Eighteen loose balls have to stay on a bearing's hub while the split outer race is closed round them, and stay apart afterwards. That is this part's whole job. We build 1,500 bearings a year, each with one.

Measure from the plane through the balls' middles. The balls are 2.5 mm, on a 20.5 mm circle, and go in from outside. The hub is 19.3 mm round beside its raceway; at 2.0 mm above the plane a 45° step starts to widen it to 20 mm. A fixed ring closes the space at 2.2 mm.

The outer race has a 21.7 mm bore. Its groove opens that to at least 22.6 mm within 0.6 mm of the plane. The two race halves arrive from above and below.

It runs in lithium grease, at under 283 rpm, and carries no outside load.

A ball that snaps in needs a pocket that gives, so the cage is nylon, PA6. Moulding makes all eighteen pockets at once. The mould parts through the middle of the balls, and domes on one half form the pockets, which are open downward; no slides are needed.

The band runs from 19.7 to 21.3 mm in diameter, 0.2 mm clear of both the hub and the race's bore. Its back is at 2.0 mm, also 0.2 mm below the fixed ring.

The pockets are 2.6 mm wide, for free running, with almost 1 mm of nylon between neighbours. Prongs reach 0.6 mm below the plane. There they widen to 21.8 mm, into the race's groove, and so reach round the balls. The mouth is 2.3 mm wide, and a 2.5 mm ball has to spring it open by 0.2 mm.

The part in CadQuery (millimetres):

```python
"""Output cage. A crown cage that holds the balls on the hub until the race closes; z = 0 is the middle of the balls."""

import cadquery as cq

ball_circle = 20.5
ball_count = 18
cage_t, cage_back, cage_prong, pocket_d = 0.8, 2.0, 0.6, 2.6
claw_d, claw_top, claw_foot = 21.8, 0.4, 1.0  # the prongs reach round the balls, which snap in through mouths of 2.3


def cage_pocket():
    """A dome over a ball, open downward."""
    dome = cq.Workplane("XY").sphere(pocket_d / 2, angle1=0)
    return cq.Workplane("XY").circle(pocket_d / 2).extrude(-cage_prong).union(dome)


bore, outside = ball_circle - cage_t, ball_circle + cage_t
part = (
    cq.Workplane("XZ")
    .polyline(
        [
            (bore / 2, -cage_prong),
            (claw_d / 2, -cage_prong),
            (claw_d / 2, claw_top),
            (outside / 2, claw_foot),
            (outside / 2, cage_back),
            (bore / 2, cage_back),
        ]
    )
    .close()
    .revolve(360, (0, 0, 0), (0, 1, 0))
    .edges(cq.selectors.NearestToPointSelector((0, 0, claw_foot)))
    .fillet(cage_t)
)

pocket = cage_pocket().val()
pockets = (
    cq.Workplane("XY")
    .polarArray(ball_circle / 2, 0, 360, ball_count)
    .eachpoint(lambda loc: pocket.moved(loc))
)

result = part.cut(pockets)
```
